Between a robot's collision mount and the height slide of its laser cutting head sits a connecting piece that sets the beam at 45 degrees to the mount's axis. From the centre of the mount's 54 mm front face, the slide's flat back, 56 mm wide, lies 36 mm ahead and parallel to the beam, reaching from 89 mm above to 138 mm below; the mount offers a 20 mm spigot 3 mm long, four M5 threads on a 34 mm circle and a 4 mm dowel 20 mm off centre, midway between two of the threads, that stands 5 mm proud. The 6 kg beyond it can pull with 500 N in a crash, the tool point must return after refitting, the side away from the dowel carries a small cable box on two M4 screws 20 mm apart, and 60 are needed a year.

Two faces at 45 degrees with close location call for a solid block. It is milled from 6061, 54 mm wide like the mount. The slanted face is bored with the block tilted in soft jaws.

The mount's spigot centres in a 20 mm bore, 4 mm deep. The dowel enters a slot that runs radially, so it only sets the angle and doesn't fight the spigot. The M5 threads are in the mount, so the screws must come from the block's far side. Four 10 mm bores lead through the block to an 8 mm floor under their heads. They open in the slide's face, so the mount is screwed on first.

The slide's face is 85 mm tall. It has four M5 threads, 43 x 52 mm apart, and two reamed 4 mm dowel holes 66 mm apart, which fix the slide's direction after each refit. Two M4 threads in one side take the cable box.

The part in OpenSCAD (millimetres):

```openscad
// Wedge. The origin lies on the mount's axis, 175 behind the centre of its front face; z points down along the beam, x toward the slide.

$fn = 96;
eps = 0.01;

FLANGE_OUT = 100;
MOUNT_ANGLE = 45;
PITCH = [[4, 0.7], [5, 0.8]];
TAP_DRILL = [[4, 3.3], [5, 4.2]];
CLEAR = 5.5;
DRILL_POINT = 140;
REAM_STOCK = 0.2;
REAM_PAST = 1.5;

SPIGOT_LONG = 3;
ADAPTER_T = 12;
MOUNT_D = 54;
MOUNT_LONG = 63;
MOUNT_HOLES = [for (a = [45:90:315]) 34 / 2 * [cos(a), sin(a)]];
MOUNT_PILOT = 20;
MOUNT_PILOT_LEAD = 0.5;
MOUNT_PIN = [0, 20];
HEAD_DOWEL = 4;
HEAD_DOWEL_LONG = 10;
MOUNT_FROM = FLANGE_OUT + ADAPTER_T;
MOUNT_TO = MOUNT_FROM + MOUNT_LONG;
MOUNT_SLOT_DEEP = HEAD_DOWEL_LONG / 2 + 0.5;
SLIDE_BACK = 160;
MOUNT_TIP = MOUNT_TO * sin(MOUNT_ANGLE);
WEDGE_SIDE = MOUNT_D / 2 * cos(MOUNT_ANGLE);
WEDGE_TOP = 190;
WEDGE_R = 8;
WEDGE_FLOOR = 8;

function point_of(d, angle = DRILL_POINT) = d / 2 / tan(angle / 2);

// The side view (x, z), with the corner between top and flank rounded.
module wedge_outline() {
    arc_x = WEDGE_TOP - 2 * WEDGE_SIDE + WEDGE_R * tan(MOUNT_ANGLE / 2);
    polygon(concat(
        [[MOUNT_TIP + WEDGE_SIDE, MOUNT_TIP - WEDGE_SIDE],
         [SLIDE_BACK, MOUNT_TIP - WEDGE_SIDE],
         [SLIDE_BACK, WEDGE_TOP]],
        [for (k = [0:12]) let (a = 90 + k * MOUNT_ANGLE / 12)
            [arc_x + WEDGE_R * cos(a), WEDGE_TOP - WEDGE_R + WEDGE_R * sin(a)]],
        [[MOUNT_TIP - WEDGE_SIDE, MOUNT_TIP + WEDGE_SIDE]]
    ));
}

// Tapped and reamed holes go down from z = 0.
module tap(m, depth) {
    r = lookup(m, TAP_DRILL) / 2;
    deep = depth + 3 * lookup(m, PITCH);
    rotate_extrude()
        polygon([[0, 1], [0, -deep - point_of(2 * r)], [r, -deep],
                 [r, -depth], [m / 2, -depth], [m / 2, 1]]);
}

module ream(d, depth) {
    pilot = (d - REAM_STOCK) / 2;
    deep = depth + REAM_PAST;
    rotate_extrude()
        polygon([[0, 1], [0, -deep - point_of(2 * pilot)], [pilot, -deep],
                 [pilot, -depth], [d / 2, -depth], [d / 2, 1]]);
}

// It takes the dowel beside a spigot, and lets their distance vary by dv.
module dowel_slot(d, at, dv) {
    hull()
        for (v = [-dv, dv])
            translate(at + [0, v]) circle(r = d / 2 + 0.01);
}

module wedge_mount_cuts() {
    // mount screw seats and holes
    for (p = MOUNT_HOLES) translate([p[0], p[1], MOUNT_TO]) {
        translate([0, 0, WEDGE_FLOOR]) cylinder(d = 10, h = 66);
        translate([0, 0, -1]) cylinder(d = CLEAR, h = WEDGE_FLOOR + 2);
    }
    // mount pilot
    translate([0, 0, MOUNT_TO - eps]) {
        cylinder(d = MOUNT_PILOT, h = SPIGOT_LONG + 1 + eps);
        cylinder(r1 = MOUNT_PILOT / 2 + MOUNT_PILOT_LEAD + eps, r2 = MOUNT_PILOT / 2,
                 h = MOUNT_PILOT_LEAD + eps);
    }
    // mount dowel slot
    translate([0, 0, MOUNT_TO - 1])
        linear_extrude(MOUNT_SLOT_DEEP + 1)
            dowel_slot(HEAD_DOWEL, MOUNT_PIN, 0.5);
}

module wedge_cuts() {
    // slide screws
    for (y = [-21.5, 21.5], z = [120, 172])
        translate([SLIDE_BACK, y, z]) rotate([0, 90, 0]) tap(5, 12);
    // slide dowels
    for (z = [114, 180])
        translate([SLIDE_BACK, 0, z]) rotate([0, 90, 0]) ream(HEAD_DOWEL, HEAD_DOWEL_LONG / 2);
    // junction screws
    for (z = [140, 160])
        translate([140, -MOUNT_D / 2, z]) rotate([90, 0, 0]) tap(4, 7);
}

difference() {
    rotate([90, 0, 0])
        linear_extrude(MOUNT_D, center = true)
            wedge_outline();
    wedge_cuts();
    rotate([0, MOUNT_ANGLE, 0]) wedge_mount_cuts();
}
```
